This part closes the rear end of a robot's battery row and carries the power electrics in the fans' air behind it.

Datum: the robot's middle, the middle of the battery row, and the ground. The batteries end 152 mm back; a foam pad, 7 mm thick when squeezed, follows. Walls stand at ±136 mm, with M5 threads 146 mm back at heights of 207 and 256 mm. A hold-down strap needs an M5 thread 174 mm back, its seat at 275.5 mm. A tray up to 121 mm high passes underneath. On each wall a round bearing flange, 87 mm across, stands 8 mm in; its centre is 204 mm back and 150 mm high.

M4 fixings, as (across, height):
- controller: 98 × 76 mm pattern round (58, 172)
- contactor: (−22, 134) and (−22, 206)
- fuses: (−76, 140) and (−76, 200)
- diode: (−55, 240) and (−25, 240)

Eleven leads pass within 5 mm of −106 mm, between 133 and 187 mm high. A 1 g bump pushes the 22 kg of batteries against it with 216 N. Nothing hard may face them. One per robot, 20 a year.

One piece has to be bulkhead, mounting panel and strap anchor. Bent 3 mm 5052 does all three: a flat web, two wings along the walls and a tab folded rearward at the top for the strap's clinch nut.

The web's battery side lies 159 mm back, where the foam ends. It reaches down to 125 mm, 4 mm above the tray. Below the wings it is only 240 mm wide, and so passes the bearing flanges with 8 mm to spare on each side. Taken as a simple beam between the walls, it bends with 216 × 272 / 4 = 14,700 Nmm. Over 143 mm of height (214 mm³) that is 69 MPa.

The electrics sit on ten clinch studs, whose heads lie flush on the battery side. They also let each unit come off from behind with one nut per stud.

A slot of 66 × 16 mm passes the leads; its rounded ends suit an edge strip. The wings' 5.5 mm holes take screws from inside. The piece is laser-cut and bent, and the stud and nut holes are drilled afterwards.

The part in OpenSCAD (millimetres):

```openscad
// Rear cross member.
//
// A web whose face at y = 0 carries the electrics; its wings reach forward along the walls, its tab takes the battery strap.
//
// x points to the robot's right, y forward, z up from the ground; y = 0 lies 162 mm behind the middle of the battery row.

$fn = 96;
eps = 0.01;

SIDES = [-1, 1];
CLEAR = 5.5;        // M5
CLINCH_HOLE = 6.4;  // M5
CLINCH_STUD = 4;

// The four points a and b to either side of the origin.
function corners(a, b) = [for (i = SIDES, j = SIDES) [i * a, j * b]];

function shifted(centre, points) = [for (p = points) centre + p];

SKIN = 3;
BEND_R = 4;
FLOOR_Z = 100;
INNER_X = 136;
FLOOR_TOP = FLOOR_Z + SKIN;
BATTERY = [181, 76, 167];
TRAY_T = 2;
BATTERY_TOP = FLOOR_TOP + TRAY_T + BATTERY[2];
CROSS_T = 3;
CROSS_FOOT = 125;
CROSS_TOP = 268;
CROSS_WING = 13;
CROSS_ZS = [207, 256];
STRAP_Z = BATTERY_TOP + 3.5;
STRAP_SCREW = 12;
LANE_X = -106;
LANE_Z = 164;
LANE = [66, 16];
CONTROLLER_AT = [58, 172];
CONTROLLER_SCREWS = corners(49, 38);
CONTACTOR_AT = [-22, 170];
CONTACTOR_SCREWS = [[0, -36], [0, 36]];
FUSE_AT = [-76, 170];
FUSE_SCREWS = [[0, -30], [0, 30]];
DIODE_AT = [-40, 240];
DIODE_SCREWS = [[-15, 0], [15, 0]];
REAR_MEMBER_SCREWS = concat(
    shifted(CONTROLLER_AT, CONTROLLER_SCREWS),
    shifted(CONTACTOR_AT, CONTACTOR_SCREWS),
    shifted(FUSE_AT, FUSE_SCREWS),
    shifted(DIODE_AT, DIODE_SCREWS)
);

// Rectangle from the origin to [a, b], rounded at the origin only.
module rounded_corner(a, b, r) {
    hull() {
        translate([r, r]) circle(r);
        polygon([[a, 0], [a, b], [0, b]]);
    }
}

// Section of sheet bent once, with its outer corner at the origin and legs along +x and +y.
module bend(a, b, thickness, radius) {
    difference() {
        rounded_corner(a, b, radius + thickness);
        translate([thickness, thickness]) rounded_corner(a, b, radius);
    }
}

// Stands an XZ section up in the web, from y = 0 to y = CROSS_T, and over by extra on both faces.
module in_web(extra = 0) {
    translate([0, CROSS_T + extra, 0])
        rotate([90, 0, 0])
            linear_extrude(CROSS_T + 2 * extra) children();
}

module cross_member(lane) {
    wing = CROSS_T + CROSS_WING + 10;
    low = CROSS_ZS[0] - 12;
    web = INNER_X - 16;

    difference() {
        union() {
            // Upper web and wings
            translate([0, 0, low])
                linear_extrude(CROSS_TOP - low)
                    for (side = [0, 1])
                        mirror([side, 0])
                            translate([-INNER_X, 0])
                                bend(INNER_X + eps, wing, CROSS_T, BEND_R);

            // Lower web
            in_web()
                translate([-web, CROSS_FOOT])
                    offset(r = 6) offset(delta = -6)
                        square([2 * web, CROSS_ZS[1] - CROSS_FOOT]);

            // Strap tab
            rotate([90, 0, 90])
                linear_extrude(28, center = true)
                    translate([CROSS_T, STRAP_Z])
                        rotate(180)
                            bend(CROSS_T + STRAP_SCREW + 10, STRAP_Z - low, CROSS_T, BEND_R);
        }

        // Cable lane
        in_web(eps)
            hull()
                for (j = SIDES)
                    translate([lane, LANE_Z + j * (LANE[0] - LANE[1]) / 2])
                        circle(d = LANE[1]);

        // Wing screws
        for (z = CROSS_ZS)
            translate([0, CROSS_T + CROSS_WING, z])
                rotate([0, 90, 0])
                    cylinder(d = CLEAR, h = 2 * INNER_X + 2 * eps, center = true);

        // Strap screw
        translate([0, -STRAP_SCREW, STRAP_Z - CROSS_T - eps])
            cylinder(d = CLINCH_HOLE, h = CROSS_T + 2 * eps);
    }
}

difference() {
    cross_member(LANE_X);
    in_web(eps)
        for (p = REAR_MEMBER_SCREWS)
            translate(p) circle(d = CLINCH_STUD);
}
```
